Below the lights, the nose of a mobile robot ends in an upright band that covers the chassis and the top of a safety scanner. Dimensions: x from the middle, y forward from the chassis's front plate, z from the floor.

- The upper nose shell ends at z 197. Its edge runs straight across at y 116.2 to x = ±114.4, then sweeps back to x = ±320 at y 11.5. The two are joined for good.
- One bracket on each side stands against the inner face and takes two M6 screws, at x 181 and 288, z 183.
- The scanner's front is at y 112.2. Its optical window lies from z 52 to 92 and must look out freely. Its status display, 36 wide, must be readable up to z 122.
- Visible and painted. 60 a year.

The shell above fixes the plan shape, so the band is three flat facets with two 27° folds. I laser cut it from 1.9 mm DC01, which folds cleanly and is stiff enough for a cover carried at four points.

Its lower edge is my main choice. At z 104 it hides most of the scanner's body but stays 12 mm above the optical window. The inner face clears the scanner's front by about 2 mm, so no flange can be turned in along this edge.

The display reaches higher than that edge, so a notch 36 mm wide goes up to z 122, with 4 mm corners.

The four screw holes are 6.6 mm, square to the swept facets. The top edge is left plain and is welded to the shell's lower edge, so the nose comes off as one piece. Band and shell are powder coated together.

The model, in CadQuery:

```python
"""Nose band. The nose points to -y and the robot's left is +x. y = 0 lies 8.24 ahead of the chassis's front plate, z = 0 is the floor."""

from math import cos, radians, sin, tan
import cadquery as cq

SKIN = 1.9  # thickness of the sheet
CLEAR = {3: 3.4, 4: 4.5, 5: 5.5, 6: 6.6, 8: 9, 12: 13.5}  # ISO 273 medium
SWEEP = 27  # side facets, in plan
FACET_HALF, TIP_Y = 123, -144
NOSE_TOP, NOSE_CREASE, NOSE_BOTTOM, NOSE_HALF, UNDERCUT = 276, 197, 104, 320, 36
NOTCH_HALF, NOTCH_TOP = 18, 122  # over the scanner's status window
NOSE_SCREWS, NOSE_SCREW_Z = (181, 288), 183
SIDES = (1, -1)


def nose_point(x, z):
    """On the nose's outer face; x = None gives the left corner of the middle facet."""
    inset = UNDERCUT * min((NOSE_TOP - z) / (NOSE_TOP - NOSE_CREASE), 1)
    corner = FACET_HALF - inset * tan(radians(SWEEP / 2))
    x = corner if x is None else x
    return cq.Vector(x, TIP_Y + inset + max(abs(x) - corner, 0) * tan(radians(SWEEP)), z)


def swept(s, angle):
    """Along a face that is swept back in plan, toward +x, and its outward normal."""
    a = radians(angle)
    return cq.Vector(cos(a), s * sin(a), 0), cq.Vector(s * sin(a), -cos(a), 0)


top, end = nose_point(None, NOSE_CREASE), nose_point(NOSE_HALF, NOSE_CREASE)
inner_end = end - swept(1, SWEEP)[1] * SKIN
bend_center = cq.Vector(top.x - 2 * SKIN * tan(radians(SWEEP / 2)), top.y + 2 * SKIN, 0)


def bend_point(radius, angle):
    """In plan, on the left bend."""
    p = bend_center + swept(1, angle)[1] * radius
    return p.x, p.y


# The sheet is bent with an inside radius of its own thickness
band = (
    cq.Workplane("XY", origin=(0, 0, NOSE_BOTTOM))
    .moveTo(0, top.y)
    .lineTo(*bend_point(2 * SKIN, 0))
    .threePointArc(bend_point(2 * SKIN, SWEEP / 2), bend_point(2 * SKIN, SWEEP))
    .lineTo(end.x, end.y)
    .lineTo(inner_end.x, inner_end.y)
    .lineTo(*bend_point(SKIN, SWEEP))
    .threePointArc(bend_point(SKIN, SWEEP / 2), bend_point(SKIN, 0))
    .lineTo(0, top.y + SKIN)
    .close()
    .extrude(NOSE_CREASE - NOSE_BOTTOM)
    .mirror("YZ", union=True)
)

notch = (
    cq.Workplane("XZ", origin=(0, top.y, NOSE_BOTTOM))
    .rect(2 * NOTCH_HALF, 2 * (NOTCH_TOP - NOSE_BOTTOM))
    .extrude(-SKIN)
    .edges("|Y")
    .fillet(4)
)
band = band.cut(notch)

for s in SIDES:
    along, normal = swept(s, SWEEP)
    for x in NOSE_SCREWS:
        plane = cq.Plane(nose_point(s * x, NOSE_SCREW_Z), along, normal)
        band = band.cut(cq.Workplane(plane).circle(CLEAR[6] / 2).extrude(2 * SKIN, both=True))

result = band
```
